- One sits on each side of a spherical bearing in a prosthetic ankle. The pair brings the foot back from side tilt and twist, and cushions the end of both. It carries no body weight.
- Datum: the floor of a cup in the foot's lug, on the pivot axis.
- Below the floor: a bore 23 mm across and 2 mm deep. Above it: the cup's wall, 26 mm across and 2.5 mm high.
- The bore's bottom: on one side of the bearing a shoulder with a 19.5 mm hole; on the other the bearing's open seat, 22 mm across, with the bearing's outer ring 1 mm deeper.
- A steel sleeve 15.5 mm across runs through the middle.
- A steel washer 26 mm across faces the cup, 4.8 mm above the floor at rest.
- The washer tilts up to 5° about a point on the axis 6.5 mm below the floor, and turns up to 15° about the axis, greased.
- The pair must hold 23 N m within those 5°.
- No free play at rest; rain and grit; 1,200 a year.

The washer's tilt is the spring's stroke. At the flange's rim 5° is 1.1 mm. With a 4.9 mm flange, which starts with 0.1 mm of preload, that is a squeeze of about a quarter, which TPU can repeat for years. A thin flange would be crushed by the same tilt.

For 23 N m I take a hard grade, 95 Shore A, and expect about 35 N m from the pair at 5°. That remains to be tested.

That figure needs a firm footing under both spigots, since some 70% of the flange's face lies over the bore. Alone, the spigot on the bearing's open side would end 1 mm short of the bearing's outer ring, with nothing under it, and that bushing would be softer. On the other side the shoulder carries less than half of the spigot's end; the rest would hang over the 19.5 mm hole, with the same 1 mm gap below. So I ask the lug's designer for two stainless steel rings, 17 mm inside and 1 mm thick, to fill these gaps: one 21.9 mm outside for the open seat, and one 19.4 mm outside for the shoulder's hole. They lie on the bearing's outer ring, go in before the bushings, and clear the bearing's ball, which is 16.6 mm across there. Both spigots are drawn to end on them.

The flange is 25.7 mm across, so it has 0.15 mm all round before it swells against the cup. From there it stiffens, and becomes the cushioned stop.

A spigot 2 mm long and 0.2 mm oversize holds the bushing in its bore. The 15.4 mm hole grips the sleeve lightly and, at rest, helps to keep grit from the bearing. It is no seal in motion: past about half a degree the washer starts to lift off one side of the flange, by 1 mm at 5°, and the sleeve leaves the hole's wall there. Grit can then get in, so the grease must be wiped out and renewed at each service.

It is injection moulded, parted and gated at the flange's outer face.

The model, in CadQuery:

```python
"""Ankle bushing. Polyurethane, 95 Shore A, at its free height; its flange bears on the cup's floor at z = 0.

The pair carries no weight: it brings roll and twist back and is their cushioned stop. 5 degrees squeeze the flange's rim by a quarter and should take about 35 N m; the ankle's metal parts meet at 7, by estimate past 50 N m. Both torques are untested."""

import cadquery as cq

LEAD_IN = 0.5
LUG_HALF = 9
FORK_HALF = 12.5
BEARING_W = 7
SHOULDER_W = 1
BUSH_D, BUSH_GRIP, BUSH_FLANGE_D, BUSH_PRELOAD = 23, 0.2, 25.7, 0.1
BUSH_CUP_H = 2.5
WASHER_T = 1.2
SLEEVE_D = 15.5
SLEEVE_GRIP = 0.1
BUSH_SEAT_Y, BUSH_CUP_Y, WASHER_Y = BEARING_W / 2 + SHOULDER_W, LUG_HALF - BUSH_CUP_H, FORK_HALF - WASHER_T
BUSH_L = BUSH_CUP_Y - BUSH_SEAT_Y  # the spigot ends on a 1 mm steel ring, which lies on the bearing's outer ring
BUSH_FLANGE_T = WASHER_Y + BUSH_PRELOAD - BUSH_CUP_Y


def turned(*profile):
    """A solid of revolution about z through the points (radius, z)."""
    return cq.Workplane("XZ").polyline(profile).close().revolve(360, (0, 0), (0, 1))


r, flange, bore = (BUSH_D + BUSH_GRIP) / 2, BUSH_FLANGE_D / 2, (SLEEVE_D - SLEEVE_GRIP) / 2
bushing = turned((bore, -BUSH_L), (r - LEAD_IN, -BUSH_L), (r, LEAD_IN - BUSH_L), (r, 0), (flange, 0), (flange, BUSH_FLANGE_T),
                 (bore + LEAD_IN, BUSH_FLANGE_T), (bore, BUSH_FLANGE_T - LEAD_IN))

result = bushing
```
